- Carries an inspection robot's electronics and the four-post tower under its cameras and instruments (75 N in all).
- Datum: box centre, x aft.
- Cross rails below, 40 wide at x −130, 0 and 155. They are drilled for M6 screws at x −10, 10, 145, y ±145, and have M5 nuts at (−120, ±70).
- Tower posts, M5 in their feet: (±68, ±68). Brace post, M8: (120, 0). It steadies the joystick's post at x 250: 200 N down on the stick at x 311 pull the brace post up with 200 × 61 / 130 = 94 N.
- Units with M4 screws, as x, x / y: −165, −15 / 0; 23, 117 / 138; −166, −100 / −138; −89, −23 / −138; 23, 81 / −118; −50, 10 / −95.
- Circuit board on M3 pillars: x 28 and 94, y ±45.
- Cable bundles rise at (112, ±95) and (−85, 110), 26 clear each.
- Room: x −177 to 156, y ±167. The underside stays reachable only until the robot is built.
- 50 a year.

Units are changed from above when the underside is closed off, so their screws must find threads in the deck itself. That sets the thickness. In 5 mm of 5052 an M4 thread has seven turns; in 3 mm it would have four.

Strength follows easily. A tower post brings 19 N into a span of 115 mm between cross rails. Over a 100 mm strip that is 19 × 115 / 4 / (100 × 5² / 6) = 1.3 MPa. The brace post asks more: its 94 N lift the plate between the M6 screws at y ±145. The 68 mm strip about it, less the 9 mm hole, sees 94 × 290 / 4 / (59 × 5² / 6) = 28 MPa, and 5052-H32 yields at about 190 MPa.

The plate is 328 mm square with 8 mm corners, and leaves 2 to 3 mm to the neighbours at its edges. Laser cutting gives the outline, the clearance holes and the three 30 mm cable holes, whose edges take 2 mm of lining and leave 26 mm.

The twelve M4 and four M3 threads are drilled and tapped in a jig, because a drilled wall taps more cleanly than a laser-cut one. The tower and the brace post are screwed from below before the deck goes in, through plain holes.

The part in FreeCAD (millimetres):

```python
"""Deck."""

import FreeCAD as App
import Part
from FreeCAD import Vector

SIDES = (-1, 1)
CLEAR = {3: 3.4, 4: 4.5, 5: 5.5, 6: 6.6, 8: 9}
BIG, SMALL = 30, 20
THICK = 5
FRAME_W = 320
RAIL_Y = (FRAME_W - BIG) / 2
SIDE_FRONT, SIDE_L = -150, 325
CROSS_X = (SIDE_FRONT + SMALL, 0, SIDE_FRONT + SIDE_L - SMALL)
CORE_X = [x + SMALL / 2 for x in CROSS_X]  # each cross rail's rear core and slot
DECK_FRONT, DECK_BACK, DECK_W, DECK_R = -174, 154, 328, 8
DECK_BOLTS = [(x, s * RAIL_Y) for x in (CORE_X[1] - SMALL, CORE_X[1], CORE_X[2] - SMALL) for s in SIDES]
DECK_SCREWS = [(CORE_X[0], s * 70) for s in SIDES]
DECK_LEADS, DECK_LEAD_D = [(112, -95), (112, 95), (-85, 110)], 30
TOWER = 68
TOWER_POSTS = [(a * TOWER, b * TOWER) for a in SIDES for b in SIDES]
STICK_POST_X = 250
BRACE_L = 100
BRACE_POST_X = STICK_POST_X - BIG - BRACE_L
# Cases: x, y, length
COMPUTER = (-90, 0, 140)
ROUTER = (70, 138, 84)
CONVERTER_12V = (-133, -138, 56)
CONVERTER_5V = (-56, *CONVERTER_12V[1:])
FUSE_BLOCK = (52, -118, 48)
CUT_OFF = (-20, -95, 50)
EAR_L = 10
BOARD_X = 61
BOARD_SCREWS = [(a * 33, b * 45) for a in SIDES for b in SIDES]


def ears(case):
    """Where the two screws of a case on the deck stand."""
    x, y, length = case
    return [(x + s * (length + EAR_L) / 2, y) for s in SIDES]


CASE_SCREWS = [point for case in (COMPUTER, ROUTER, CONVERTER_12V, CONVERTER_5V, FUSE_BLOCK, CUT_OFF) for point in ears(case)]
BOARD_POSTS = [(BOARD_X + x, y) for x, y in BOARD_SCREWS]


def holes(points, d):
    """Cylinders for round holes through the deck."""
    return [Part.makeCylinder(d / 2, THICK + 2, Vector(x, y, -1)) for x, y in points]


deck = Part.makeBox(DECK_BACK - DECK_FRONT, DECK_W, THICK, Vector(DECK_FRONT, -DECK_W / 2, 0))
deck = deck.makeFillet(DECK_R, [e for e in deck.Edges if abs(e.BoundBox.ZLength - THICK) < 0.01])
deck = deck.cut(
    holes(DECK_BOLTS, CLEAR[6])
    + holes(DECK_SCREWS + TOWER_POSTS, CLEAR[5])
    + holes([(BRACE_POST_X, 0)], CLEAR[8])
    + holes(DECK_LEADS, DECK_LEAD_D)
    + holes(CASE_SCREWS, 4)  # tapped
    + holes(BOARD_POSTS, 3)  # tapped
)

result = deck
Part.show(result)
```
